- Cross bar by which wire ropes lift one end of a press's bed.
- Datum: the middle of the bed. Two bed plates, each 20 mm thick, have their outer faces 147.5 mm to either side. The bar passes through a 23 mm hole in each.
- Between the plates it carries a rope sleeve, 18 mm long, in the middle and a spacer tube on each side, all with 23 mm bores.
- The bed is a weldment and its width varies. A pack of rings, up to 3 mm thick, goes on the bar outside each plate to take up the difference.
- Upward pull at the middle: 1.3 kN at most.
- The bar must come out for rope changes, and must not creep endways.
- Indoor, oily. 1,000 a year.

Taken as a beam between the plates' middles, 275 mm apart, the bar sees 1.3 kN x 275 / 4 = 89 Nm. At 22 mm diameter that is 85 MPa, which plain C45 carries easily. Bright bar of that size passes through the 23 mm holes as drawn, so only the ends need turning.

A circlip groove near each end, 21 mm in diameter and 1.3 mm wide, keeps the bar in place and lets it be drawn out after one ring is taken off. The grooves start 150.9 mm from the middle: 147.5 mm to the plate, 3 mm for the rings and 0.4 mm of play. Another 2.3 mm of bar stands beyond each groove to back the circlip, which makes the length 309 mm. The ends have 0.5 mm chamfers to start them in the holes. Blackening is enough indoors.

CAD program (OpenSCAD, mm):

```openscad
// Lifting bar.

$fn = 96;

CIRCLIP_PLAY = 0.4;
GAP = 215;
POST_T = 18;
FACE_Y = GAP / 2 + POST_T;
BED_T = 20;
BED_Y = FACE_Y + 2;
BED_FACE = BED_Y + BED_T;
BED_SLACK = 3;  // the circlips stand off the welded bed, whose width varies; the pack of rings fills what is left
SHAFT_D = 22;

eps = 0.01;

module round_bar(d, length, edge = 0.5) {
    hull() {
        cylinder(h = length - 2 * edge, d = d, center = true);
        cylinder(h = length, d = d - 2 * edge, center = true);
    }
}

module circlip_grooves(d, width, inside) {
    difference() {
        children();
        for (z = [-inside - width, inside])
            translate([0, 0, z])
                difference() {
                    cylinder(h = width, r = d);
                    translate([0, 0, -eps])
                        cylinder(h = width + 2 * eps, d = d);
                }
    }
}

circlip_grooves(21, 1.3, BED_FACE + BED_SLACK + CIRCLIP_PLAY)
    round_bar(SHAFT_D, 2 * (BED_FACE + BED_SLACK + 4));
```
